- Pivot at the knees of a scissor lift. The same axis serves both sides of the lift.
- Datum: the lift's middle, along the pivot's axis.
- On each side two legs lie next to each other, between 162 and 177.6 mm from the middle, 7.8 mm from centre to centre. Their bushes are 7 mm long and have a bore of 10.05 mm.
- The space between the two sides is clear along the axis.
- Worst load: on each side 1.9 kN passes from one leg to the other, the same way on both sides. The legs swing slowly through about 30°.
- The legs must be kept on, with a little end play, by washers 18 mm across with 6.4 mm holes.
- Damp air; the bushes run dry.
- 40 a year.

Because the two legs pull 7.8 mm apart, each side puts a couple of 1,900 x 7.8 = 14.8 N m into its pivot. A short pin on each side would pass that on as edge pressure in the bushes. One rod right across sets a part of the two couples against each other, and so eases the bushes.

If it had to take them whole, it would bend evenly between the sides: 14.8 N m on a 10 mm section is 151 MPa, and about 160 MPa where the thread's core hole ends. Stainless 303 bears that, doesn't rust in the dry bushes, and cuts well.

The bushes still get most of it as edge pressure while they are new. Under the whole 14.8 N m the rod would slope by 1.5° at the legs, but as soon as it slopes at all, the load in each bush moves to the edge beside the other leg. These edges are only 7.8 - 7 = 0.8 mm apart, so between stiff legs the rod takes 1,900 x 0.8 = 1.5 N m and slopes by 0.15°, and the bushes take the other 13.3 N m. The rod takes more as the legs give and the edges wear. The linings will wear there first: check the knees for play whenever the lift is serviced.

Ground bar already has the size and finish for the bushes, so only the ends are worked: faced to 355.6 mm, chamfered 0.4 mm and tapped M6, 11 mm deep. That length leaves 0.4 mm of end play in all when the washers are screwed tight against the ends.

CAD program (FreeCAD, mm):

```python
"""Cross rod."""

import FreeCAD as App
import Part
from FreeCAD import Vector

PITCH = {2: 0.4, 2.5: 0.45, 3: 0.5, 4: 0.7, 5: 0.8, 6: 1, 8: 1.25, 10: 1.5, 12: 1.5, 16: 1.5}
PIN_D = 10
END_PLAY = 0.4
LAYER, INNER_Y = 7.8, 162  # a leg with its bush's flange and room for paint and the plate's tolerance; the first layer from the lift's middle
OUTER_Y = INNER_Y + LAYER
UP, DOWN = Vector(0, 0, 1), Vector(0, 0, -1)


def tapped(at, way, m, depth):
    """A blind thread has three more pitches of core hole."""
    r = m / 2
    core, more = r - PITCH[m] / 2, 3 * PITCH[m]
    return [Part.makeCylinder(r, depth, at, way), Part.makeCylinder(core, depth + more, at, way)]


END_THREAD = 11


def end_threads(half):
    return tapped(Vector(0, 0, half), DOWN, 6, END_THREAD) + tapped(Vector(0, 0, -half), UP, 6, END_THREAD)


CROSS_ROD_HALF = OUTER_Y + LAYER + END_PLAY / 2

piece = Part.makeCylinder(PIN_D / 2, 2 * CROSS_ROD_HALF, Vector(0, 0, -CROSS_ROD_HALF))  # ground bar, h9
piece = piece.makeChamfer(0.4, [e for e in piece.Edges if isinstance(e.Curve, Part.Circle)])
for bore in end_threads(CROSS_ROD_HALF):
    piece = piece.cut(bore)

result = piece
Part.show(result)
```
